This part carries a robot's forearm and turns it ±190°, driven by a reducer at its rear end. Cables must get from outside the part to its front end.

Distances run forward from the reducer's output face.
- Reducer: Ø40 spigot 3 mm high, six M5 threads on Ø27, Ø4 dowel at 14.5 mm radius. Its screws are tightened from the front. Its Ø12 bore holds grease, and an O-ring 15 × 1.5 in its face seals against this part.
- Ball bearing 60 × 78 × 10 from 88 to 98, fitted from the front.
- Seal for a 60 mm shaft, 104 to 112.
- Forearm face at 115, with a Ø60 register 2 mm deep, six M5 screws on Ø51 and a Ø4 dowel on that circle.
- A Ø37.8 cable sleeve lies inside the part's front end, from 89 on. The forearm traps it by a Ø41.7 rib, 1.8 mm thick, which starts at 115.
- A 14 mm cable bundle winds round the part at 31.5 mm radius between 25 and 83, and enters it there.
- Torque 26 N m peak; bending about 50 N m at the bearing. The zero angle must survive dismantling.
- Grease on the bearing side. 400 a year.

The seal needs a hard land and the bearing a ground seat, so this is a shaft turned from C45 bar, with the land hardened and land, seat and register ground.

The bundle's inner side runs at 24.5 mm radius, so the tube is Ø46 outside. The bore is Ø38, because the reducer's screw heads span 27 + 8.5 = 35.5 mm and go in through it, onto a web 8 mm thick. Cables enter by a window of 30 × 44 mm with R8 corners. There the 4 mm wall is an open section about 99 mm long: 3 × 26,000 / (99 × 4²) = 49 MPa, low for C45.

A Ø65 collar backs the bearing. The seat is Ø60.02 for a tight ring, while the land in front is Ø59.95, so the bearing passes over it without scratching it. The same diameter enters the forearm's register. A reamed dowel hole at each end keeps the zero angle.

The model, in CadQuery:

```python
"""Roll shaft. z runs forward, and the reducer's output face is at z = -5. The window looks to +x; both dowel holes lie 60 degrees from it."""

import math
import cadquery as cq

LEAD_IN = 0.5
TIGHT = 0.02
SPIGOT_PLAY = 0.1
PITCH = {5: 0.8}
CLEAR = {5: 5.5}


def polar(r, angle):
    return r * math.cos(math.radians(angle)), r * math.sin(math.radians(angle))


def ring(pcd, count, start=0):
    return [polar(pcd / 2, start + 360 * k / count) for k in range(count)]


OUT_D, OUT_PCD, OUT_SCREWS, DOWEL_R = 40, 27, 6, 14.5  # the reducer's output
REGISTER = 2  # depth of the recess that centres an output
DOWEL_D, DOWEL_L = 4, 12
B6812 = (60, 78, 10)
SEAL_60 = (60, 80, 8)

R_OUTPUT_X = -5
FORE_BACK = 110
ROLL_BEARING_Z, ROLL_WEB, ROLL_BORE, ROLL_END, ROLL_PCD = 83, 8, 38, FORE_BACK + REGISTER, 51
ROLL_SCREWS = ring(ROLL_PCD, 6, 30)
ROLL_LAND = SEAL_60[0] - SPIGOT_PLAY / 2  # the seal's land is hardened, and lies below the bearing's seat, so that the bearing passes over it
ROLL_SHAFT_D = 46
SHOULDER_D, SHOULDER_Z = 65, 78
END_BORE = 42
ROLL_WINDOW_TURN = 60


def blind_bit(d, core, depth, deep):
    """A threaded or reamed hole with its pilot drilling, from z = 0 down."""
    return (
        cq.Workplane("XZ")
        .polyline([
            (0, 0.3), (d / 2, 0.3), (d / 2, -depth), (core / 2, -depth),
            (core / 2, -deep), (0, -deep - 0.3 * core),
        ])
        .close()
        .revolve(360, (0, 0, 0), (0, 1, 0))
    )


# half section of (radius, z), with a chamfer on each corner that stands out
back = R_OUTPUT_X - REGISTER
seat_r = (B6812[0] + TIGHT) / 2
seat_end = ROLL_BEARING_Z + B6812[2]
section = [
    (ROLL_SHAFT_D / 2 - LEAD_IN, back),
    (ROLL_SHAFT_D / 2, back + LEAD_IN),
    (ROLL_SHAFT_D / 2, SHOULDER_Z),
    (SHOULDER_D / 2 - LEAD_IN, SHOULDER_Z),
    (SHOULDER_D / 2, SHOULDER_Z + LEAD_IN),
    (SHOULDER_D / 2, ROLL_BEARING_Z - LEAD_IN),
    (SHOULDER_D / 2 - LEAD_IN, ROLL_BEARING_Z),
    (seat_r, ROLL_BEARING_Z),
    (seat_r, seat_end),
    (ROLL_LAND / 2, seat_end),
    (ROLL_LAND / 2, ROLL_END - LEAD_IN),
    (ROLL_LAND / 2 - LEAD_IN, ROLL_END),
    (END_BORE / 2 + LEAD_IN, ROLL_END),
    (END_BORE / 2, ROLL_END - LEAD_IN),
    (END_BORE / 2, FORE_BACK),
    (ROLL_BORE / 2 + LEAD_IN, FORE_BACK),
    (ROLL_BORE / 2, FORE_BACK - LEAD_IN),
    (ROLL_BORE / 2, R_OUTPUT_X + ROLL_WEB),
    (0, R_OUTPUT_X + ROLL_WEB),
    (0, R_OUTPUT_X),
    (OUT_D / 2, R_OUTPUT_X),
    (OUT_D / 2, back + LEAD_IN),
    (OUT_D / 2 + LEAD_IN, back),
]
shaft = cq.Workplane("XZ").polyline(section).close().revolve(360, (0, 0, 0), (0, 1, 0))

# the harness enters here, over a rubber edging
window = (
    cq.Workplane("YZ", origin=(8, 0, 54))
    .rect(30, 44)
    .extrude(16)
    .edges("|X")
    .fillet(8)
)
shaft = shaft.cut(window)

# output screws and output dowel, through the web
web = cq.Workplane("XY", origin=(0, 0, R_OUTPUT_X - 1))
output_screws = (
    web.pushPoints(ring(OUT_PCD, OUT_SCREWS, 180 / OUT_SCREWS))
    .circle(CLEAR[5] / 2)
    .extrude(ROLL_WEB + 2)
)
output_dowel = (
    web.pushPoints([polar(DOWEL_R, -ROLL_WINDOW_TURN)])
    .circle(DOWEL_D / 2)
    .extrude(ROLL_WEB + 2)
)
shaft = shaft.cut(output_screws).cut(output_dowel)

# forearm screws
tap = blind_bit(5, 5 - PITCH[5], 11.5, 11.5 + 2 * PITCH[5])
for x, y in ROLL_SCREWS:
    shaft = shaft.cut(tap.translate((x, y, ROLL_END)))

# forearm dowel
ream = blind_bit(DOWEL_D, DOWEL_D - 0.2, DOWEL_L / 2, DOWEL_L / 2 + 1)
x, y = polar(ROLL_PCD / 2, -ROLL_WINDOW_TURN)
shaft = shaft.cut(ream.translate((x, y, ROLL_END)))

result = shaft
```
